- Purpose: centre the rear bearing of an 80,000 rpm spindle in its housing, while the bearing's outer ring slides as the shaft warms.
- z is measured rearward from the housing's shoulder.
- Housing: Ø17.3 bore to z 2.7; the shoulder's inner edge is Ø16.6.
- Bearing: 3 × 8 × 4, at z 2.7 to 6.7. It is already on the shaft when this part goes on from the rear.
- Behind it: shim, wave spring and shim, up to Ø12.9, ending at z 8.1.
- Rear cap: presses at z 8.1; its Ø14.9 recess starts at z 3.8.
- Stator winding: Ø13.7, ends at z 1.4. 30 normal l/min of air must turn round that end.
- Load: 16 N radial, 15 N from the spring.
- 1,500 a year.

Two diameters must share an axis: the 17.28 mm pilot in the housing and the 8.01 mm pocket for the bearing. Both are ground in one chucking, in 420.

The pocket's 0.01 mm of play lets the outer ring slide under only 15 N. It holds 3.5 mm of the ring at full diameter; the last 0.5 mm stands out, so the shim presses on the ring and not on the seat. A tapered lead-in at the front finds the bearing as the seat goes on.

At the front a 15.2 mm skirt bore leaves 0.75 mm round the winding and 0.8 mm behind it for the air. At the back a 13 mm bore keeps shims and spring central.

Behind the pilot the outside drops to 14.6 mm to enter the cap's recess, which leaves a 0.8 mm wall round the spring.

The model, in build123d:

```python
"""Rear seat. The solid's z = 0 is the housing's shoulder; names that end in _Z count from the spindle flange's rear face, 26.3 mm ahead of it."""

from build123d import *

ENTRY = 0.5  # lead-in of a close fit: its length, and on the diameter
SLIP = 0.02
REAR_BEARING = TAIL_D, REAR_OD, REAR_W, _, _ = 3, 8, 4, 1.6, 6
REAR_Z = 29
SPRING_H = 0.8
SHIM_T = 0.3
SPRING_Z = REAR_Z + REAR_W + SHIM_T
SEAT_Z, SEAT_D, SEAT_PILOT, SEAT_NECK, SKIRT_BORE, SKIRT_L, SPRING_BORE, SPRING_AT = 26.3, 17.3, 3.5, 14.6, 15.2, 2.2, 13, 6.2
SEAT_L = SPRING_Z + SPRING_H + SHIM_T - SEAT_Z


def turned(*outline, mode=Mode.ADD):
    """Revolves an outline of (diameter, z), closed along the axis."""
    with BuildSketch(Plane.XZ) as half:
        Polygon((0, outline[0][1]), *[(d / 2, z) for d, z in outline], (0, outline[-1][1]), align=None)
    revolve(half.sketch, Axis.Z, mode=mode)


def bore(d, start, end):
    turned((d, start), (d, end), mode=Mode.SUBTRACT)


REAR_POCKET = [(REAR_OD + ENTRY, SKIRT_L), (REAR_OD + SLIP / 2, SKIRT_L + ENTRY), (REAR_OD + SLIP / 2, SPRING_AT)]  # G6: the outer ring slides

with BuildPart() as seat:
    turned((SEAT_D - SLIP, 0), (SEAT_D - SLIP, SEAT_PILOT), (SEAT_NECK, SEAT_PILOT), (SEAT_NECK, SEAT_L))
    bore(SKIRT_BORE, 0, SKIRT_L)
    turned(*REAR_POCKET, mode=Mode.SUBTRACT)
    bore(SPRING_BORE, SPRING_AT, SEAT_L)

result = seat.part
```
